Two of these hold a camera unit out ahead of a drone's nose. Design one; both sides use it.

Put the datum at the rear fixing point, on the underside of the hull, y forward. M4 nuts wait above the skin at y = 0 and y = 40, and screws come from below. The camera unit has a sleeve for each strut, 20.4 mm wide and 10.3 high, with its roof level with the hull's underside. It starts at y = 158, is 28 mm deep, and is secured by a 2.9 mm screw from above at y = 175.

The unit weighs about 0.3 kg, centred near y = 195, and flight loads reach 2 g. A 4 mm cable must run protected along one strut, past the fixings. The top of the cargo box slides 21 mm below the hull. We'll need 160 a year.

The sleeve suits standard 20 x 10 mm box section, and a closed section also hides the cable. I use 6061 with a 1.5 mm wall, sawn to 198 mm and drilled in a jig.

Each strut carries 3 N at 155 mm beyond the front screw, 0.46 N m. Even through the screw holes there that is about 3 MPa, and the camera sinks under 0.1 mm. The thin wall is ample.

The M4 screws clamp the top wall only, through 4.5 mm holes. Below each is an 8.5 mm hole for the head and the driver. Clamped right through, the tube would be crushed. The low heads stay near the roof, so the cable passes beside them.

At the front a 3.4 mm hole through both walls takes the sleeve's screw. The rear end stands 12 mm behind the first fixing.

CAD program (build123d, mm):

```python
"""Nose strut.

The origin is the middle of the tube's rear end, with y forward and z up; the datum at the rear fixing, under the hull, is at (0, 12, 5).
VISION_Y, STRUT_FROM and STRUT_SCREW_YS count from the drone's middle, 152 behind that datum.
"""

from build123d import *

CLEAR_M3 = 3.4
CLEAR_M4 = 4.5
TUBE_WALL = 1.5
ACCESS_D = 8.5
VISION_Y = 310
STRUT_W = 20
STRUT_H = 10
STRUT_FROM = 140
STRUT_IN = 28
STRUT_SCREW_YS = (152, 192)
STRUT_PIN_Y = 17


def bosses(points, d, z0, z1, on=Location(), mode=Mode.ADD):
    """Cylinders from z0 to z1 at points of the plane on."""
    with Locations(*[on * Pos(x, y, (z0 + z1) / 2) for x, y in points]):
        Cylinder(d / 2, abs(z1 - z0), mode=mode)


def holes(points, d, z0, z1, on=Location()):
    bosses(points, d, z0, z1, on, Mode.SUBTRACT)


length = VISION_Y + STRUT_IN - STRUT_FROM
with BuildPart() as strut:
    with BuildSketch(Plane.XZ):
        Rectangle(STRUT_W, STRUT_H)
        Rectangle(STRUT_W - 2 * TUBE_WALL, STRUT_H - 2 * TUBE_WALL, mode=Mode.SUBTRACT)
    extrude(amount=-length)
    for d, z in ((CLEAR_M4, STRUT_H), (ACCESS_D, -STRUT_H)):  # the screws clamp the top wall only
        holes([(0, y - STRUT_FROM) for y in STRUT_SCREW_YS], d, 0, z)
    holes([(0, VISION_Y + STRUT_PIN_Y - STRUT_FROM)], CLEAR_M3, -STRUT_H, STRUT_H)

result = strut.part
```
